An operator handles a vacuum chamber's door that reaches 150 °C, so 30 shields a year are needed to keep hands off the metal. From the middle of the door's sealing face, x forward, the door plate measures 236 × 80 × 14 mm with 6.5 mm corners; posts 30 mm wide at y ±90 have their rear faces at x 27 and tops at z −5, and clamp the plate by M5 bolts at z −32 and −16 through ceramic spacers of 10 × 13 mm, over guide blocks that reach back to x 21.8 and up to z −42. Wiring stands 12 mm off the plate within y ±65, z −40 to 21, and leaves downward in a strip 12 mm wide at y −57; a grip bears at x 32 on two M4 screws at y ±32, z 2, whose heads stand 2.2 mm into the wiring's room, where the wiring is only 10 mm high, and a spring leaf must catch an edge at x 32, z −45.

The shield touches metal at 150 °C and carries the grip, so it needs a plastic that stays stiff when hot: PEEK. Thirty a year pay for no mould, so it is milled from plate.

- **Fit:** the pocket leaves 0.2 mm round the door plate. The rim stops 0.5 mm behind the sealing face, so it can't hold the door off its seal.
- **Bolts:** 11 mm holes let the ceramic spacers carry the bolts' pull. PEEK would creep under it, and the bolts would go slack. If the PEEK between plate and post were 13 mm thick, just as long as the spacers, it would grow 0.05 mm more than they do when hot, and still take part of the pull. So the post recesses are milled 0.2 mm deeper than the posts reach, to x 26.8: the PEEK there is 12.8 mm thick, and keeps 0.15 mm of play when hot.
- **Wiring:** a room of 140 × 64 mm, 13 mm deep, leaves a 5 mm wall behind the grip. A 14 mm notch in the lower edge lets the cover slide on over leads that are already wired.
- **Posts:** recesses leave 1.5 mm beside each post and 1 mm over each guide block.
- **Outside:** the lower front edge stays sharp for the spring leaf. The upper front leans back by 4 mm and is rounded. The rim is only 4.8 mm thick, so over metal at 150 °C its outside reaches about 120 °C in still air, and can burn a hand. A hot-surface sign over the grip warns of that: the symbol W017 of ISO 7010, 20 mm high, engraved 0.5 mm deep in the upper front and filled with black paint that bears 150 °C. It leaves at least 3 mm of wall before the wiring.

The model, in FreeCAD:

```python
"""Door cover."""

import FreeCAD as App
import Part
from FreeCAD import Vector

STAND_Z1 = 354
BEAM_Y = 90
DECK_T = 6
DECK_Z = STAND_Z1 + DECK_T
CLEAR = {3: 3.4, 4: 4.5, 5: 5.5, 6: 6.6}
AXIS_Z = 415
PLATE_W = 236
PLATE_H = 80
PLATE_T = 14
PLATE_R = 6.5
COVER_W, COVER_H, COVER_T, COVER_ROOM = 250, 90, 32, 27
COVER_BACK, COVER_BEVEL, CROWN_Z, CROWN_LEAN, CROWN_R = 0.5, 5, 14, 4, (4, 8)
COVER_PLAY, WIRE_ROOM_W, WIRE_ROOM_Z, COVER_GAP, RECESS_R, BLOCK_RECESS = 0.4, 140, -8, 1.5, 3.5, (6.5, 4)
DOOR_SPACER_HOLE = 11
POST_PLAY = 0.2  # keeps the hot PEEK from taking the bolts' pull
SIGN_H, SIGN_Z, SIGN_LINE, SIGN_DEEP = 20, 16, 1.2, 0.5
SIGN_BAR = 5.5, 18.4  # half its length, and its foot
SIGN_WAVES, SIGN_WAVE_Z = (-3, 0, 3), 20.8
SIGN_WAVE = [(0, 0), (0.4, 0.6), (0.6, 1.2), (0.4, 1.8), (-0.4, 3), (-0.6, 3.6), (-0.4, 4.2), (0, 4.8)]  # aside and up
GRIP_T = 13
GRIP_Z = 410.5
RAIL_Y = BEAM_Y
BLOCK_H = 13
DOOR_POST_W = 30
DOOR_POST_H = 37
TOW_Y = -58
TOW_NOTCH = 14
SLOT_Y = TOW_Y + 1


def both(size, about=0):
    return about - size, about + size


DOOR_BOLT_Z = (383, 399)
GRIP_HOLES = [(y, GRIP_Z + GRIP_T / 2 - AXIS_Z) for y in both(32)]
DOOR_BOLTS = [(y, z - AXIS_Z) for y in both(RAIL_Y) for z in DOOR_BOLT_Z]
COVER_RECESSES = [(COVER_ROOM - POST_PLAY, DECK_Z + BLOCK_H + DOOR_POST_H + COVER_GAP - AXIS_Z + COVER_H / 2),
                  (COVER_ROOM - BLOCK_RECESS[0], BLOCK_RECESS[1])]  # floor and height, for a post and for its guide block


def block(x0, x1, y0, y1, z0, z1):
    return Part.makeBox(x1 - x0, y1 - y0, z1 - z0, Vector(x0, y0, z0))


def drill(d, x0, x1, y, z):
    return Part.makeCylinder(d / 2, x1 - x0, Vector(x0, y, z), Vector(1, 0, 0))


def prism(points, direction):
    return Part.Face(Part.makePolygon(points + points[:1])).extrude(direction)


def slab(w, h, corner, x0, x1, y=0, z=0):
    """A block from x0 to x1, centred on (y, z), with its edges along X rounded."""
    box = block(x0, x1, *both(w / 2, y), *both(h / 2, z))
    edges = [e for e in box.Edges if abs(e.Vertexes[0].X - e.Vertexes[1].X) > 1e-6]
    return box.makeFillet(corner, edges)


def cover_section():
    top = COVER_H / 2
    return [(COVER_BACK, -top), (COVER_T, -top), (COVER_T, CROWN_Z), (COVER_T - CROWN_LEAN, top), (COVER_BACK, top)]


def engraving(corners):
    """What a pointed cutter takes from the leaning front, within corners (y, z)."""
    lean = CROWN_LEAN / (COVER_H / 2 - CROWN_Z)
    return prism([Vector(COVER_T - lean * (z - CROWN_Z) - SIGN_DEEP, y, z) for y, z in corners], Vector(2 * SIGN_DEEP, 0, 0))


def sign_triangle(inset=0):
    foot, apex = SIGN_Z + inset, SIGN_Z + SIGN_H - 2 * inset
    reach = (apex - foot) / 3 ** 0.5
    return [(-reach, foot), (reach, foot), (0, apex)]


top, half, room_h = COVER_H / 2, COVER_W / 2, PLATE_H + COVER_PLAY

part = prism([Vector(x, -half, z) for x, z in cover_section()], Vector(0, COVER_W, 0))
for x, radius in ((COVER_T - CROWN_LEAN, CROWN_R[1]), (COVER_BACK, CROWN_R[0])):
    edges = [e for e in part.Edges if e.CenterOfMass.distanceToPoint(Vector(x, 0, top)) < 1e-4]
    part = part.makeFillet(radius, edges)

for side in (-1, 1):
    part = part.cut(prism([Vector(COVER_T - COVER_BEVEL, side * half, -top),
                           Vector(COVER_T, side * half, -top),
                           Vector(COVER_T, side * (half - COVER_BEVEL), -top)], Vector(0, 0, COVER_H)))

part = part.cut(slab(PLATE_W + COVER_PLAY, room_h, PLATE_R, 0, PLATE_T))
part = part.cut(slab(WIRE_ROOM_W, room_h + 2 * WIRE_ROOM_Z, PLATE_R, PLATE_T, COVER_ROOM, z=WIRE_ROOM_Z))
for floor, height in COVER_RECESSES:
    for y in both(RAIL_Y):
        part = part.cut(slab(DOOR_POST_W + 2 * COVER_GAP, 2 * height, RECESS_R, floor, COVER_T, y, -top))
for y, z in DOOR_BOLTS:
    part = part.cut(drill(DOOR_SPACER_HOLE, 0, COVER_T, y, z))
for y, z in GRIP_HOLES:
    part = part.cut(drill(CLEAR[4], 0, COVER_T, y, z))
part = part.cut(block(0, COVER_ROOM, *both(TOW_NOTCH / 2, SLOT_Y), -top, -room_h / 2))  # it slides on over the wired leads

# The hot-surface sign: a triangle round three waves of heat, which rise from a bar
part = part.cut(engraving(sign_triangle()).cut(engraving(sign_triangle(SIGN_LINE))))
bar, foot = SIGN_BAR
part = part.cut(engraving([(-bar, foot), (bar, foot), (bar, foot + SIGN_LINE), (-bar, foot + SIGN_LINE)]))
for y in SIGN_WAVES:
    left = [(y + u - SIGN_LINE / 2, SIGN_WAVE_Z + v) for u, v in SIGN_WAVE]
    right = [(y + u + SIGN_LINE / 2, SIGN_WAVE_Z + v) for u, v in SIGN_WAVE]
    part = part.cut(engraving(left + right[::-1]))

result = part.removeSplitter()
Part.show(result)
```
